- Holds a heavy welding cable away from a robot's covers, at one end of each of two loops that flex with the arm.
- Each robot has two, one on a 3 mm steel cover and one on a 5 mm cast cover: 2,000 a year.
- Datum: the cover's flat face and the outer of its two screws; x towards the cable.
- Cover: two M5 screws at x 0 and 13, with lock nuts behind.
- Cable clip: one M5 screw with a lock nut, parallel to the cover, 44 mm above it. The clip's tab bears on a flat face at x 30 that looks back over the cover screws. It must be free to be set at any angle before it is tightened. The cable's middle lies 18.5 mm to the side of this screw.
- Pull from the cable: up to 50 N, any way.
- Hot spatter lands on it.

Two flat faces at right angles, one for the cover and one for the clip, call for a simple angle. I laser-cut a strip of S235 steel, bend it once and powder coat it. The same piece serves both places, as the screw pattern is the same.

With the clip turned upright, the cable pulls at 44 + 18.5 = 62.5 mm above the cover, and 50 N there give a bending moment of 3.1 N m. The strip is 30 mm wide and 4 mm thick. Across a 5.5 mm screw hole it keeps 24.5 mm, so the stress is 3,125 / (24.5 × 4² / 6) = 48 N/mm². That is low enough for a load that returns with every move.

The foot has 34 mm of straight before a bend of 4 mm inside radius, so the inner screw's head stays clear of the bend. The upright rises to 59 mm, 15 mm past the clip's hole. One round hole there lets the clip turn to suit the cable.

The part in CadQuery (millimetres):

```python
"""Cable bracket. Here x starts at the foot's outer end, so the outer cover screw stands at x 8."""

import cadquery as cq

thick, radius, width = 4, 4, 30
legs = (34, 51)
hole_diameter = 5.5
foot_holes = [(8, 0), (21, 0)]
upright_hole = 36  # along the second leg, from the end of the bend

pivot = radius + thick
back = legs[0] + pivot
top = pivot + legs[1]

bracket = (
    cq.Workplane("XZ")
    .moveTo(0, 0)
    .lineTo(legs[0], 0)
    .radiusArc((back, pivot), -pivot)
    .lineTo(back, top)
    .lineTo(back - thick, top)
    .lineTo(back - thick, pivot)
    .radiusArc((legs[0], thick), radius)
    .lineTo(0, thick)
    .close()
    .extrude(width / 2, both=True)
)

foot_cutter = cq.Workplane("XY").pushPoints(foot_holes).circle(hole_diameter / 2).extrude(thick)
upright_cutter = (
    cq.Workplane("YZ", origin=(back - thick, 0, pivot + upright_hole))
    .circle(hole_diameter / 2)
    .extrude(thick)
)

result = bracket.cut(foot_cutter).cut(upright_cutter)
```
